A stack lift runs on two upright guide shafts, and both are the same part. Each stands on a 12 mm base plate and holds a 20 mm head plate at its top; the facing surfaces of the plates are 665.5 mm apart. An M10 screw comes through each plate into the shaft: 30 mm long below, 40 mm long above.

The carriage runs on linear ball bushes, two to a shaft, 150 mm apart in height. Choose their size with the shaft. At the bottom of the travel the lower bush is 53 mm above the base plate.

A 40 kg stack hangs well forward of the shafts. With the carriage it makes a tipping moment of 180 N m, shared by the two shafts. The lift moves slowly but all day, in paper dust. Yearly need: 120.

Each bush carries 180 N m / 0.15 m / 2 = 600 N. A housed bush of size 25 is rated at 980 N, so the shaft is 25 mm in diameter.

Balls would soon mark soft steel, so it is hardened and ground shafting, bought to diameter. The shop cuts it, faces the ends and taps them.

With the lift right down, the shaft bends most at the upper bush. The end reaction is 600 x 150 / 665.5, about 135 N; times 462 mm that is 62 N m. On a 25 mm round this gives about 41 N/mm².

The length is 665.5 mm. The faced ends seat squarely on the plates and set their distance. The M10 threads are 22 mm deep, because 18 mm of screw enters below and 20 mm above. A 1 mm chamfer at each end leads the bushes on without damage to their seals.

CAD program (OpenSCAD, mm):

```openscad
// Lift shaft.

$fn = 96;

DECK_Z = 535;
DECK_T = 2;
FRAME_Z1 = DECK_Z - DECK_T;
PROFILE = 45;
CUP_Z = 1130;
STATION_T = 12;
STATION_PAD_T = 17;
FEEDER_Z = FRAME_Z1 + STATION_PAD_T + STATION_T;
LIFT_SHAFT_D = 25;
LIFT_HEAD_T = 20;
BEAM_Z = CUP_Z + 200;
JOINING_DROP = 70;
LIFT_HEAD_Z = BEAM_Z - PROFILE / 2 - JOINING_DROP - LIFT_HEAD_T / 2;  // underside of the head plate, above the floor
PITCH = 1.5;      // M10
TAP_DRILL = 8.5;  // M10
POST_EDGE = 1;
LIFT_SHAFT_L = LIFT_HEAD_Z - FEEDER_Z;

eps = 0.01;

// A blind tapped hole that runs up from the origin; the drill runs on past the tap.
module tapped(size, depth) {
    translate([0, 0, -eps])
        cylinder(d = size, h = depth + eps);
    translate([0, 0, -eps])
        cylinder(d = TAP_DRILL, h = depth + 3 * PITCH + eps);
}

module tapped_ends(size, length, depth) {
    translate([0, 0, length])
        mirror([0, 0, 1])
            tapped(size, depth);
    tapped(size, depth);
}

// A round bar with both ends chamfered.
module shaft(d, length, edge) {
    rotate_extrude()
        polygon([
            [0, 0],
            [d / 2 - edge, 0],
            [d / 2, edge],
            [d / 2, length - edge],
            [d / 2 - edge, length],
            [0, length]
        ]);
}

difference() {
    shaft(LIFT_SHAFT_D, LIFT_SHAFT_L, POST_EDGE);
    tapped_ends(10, LIFT_SHAFT_L, 22);
}
```
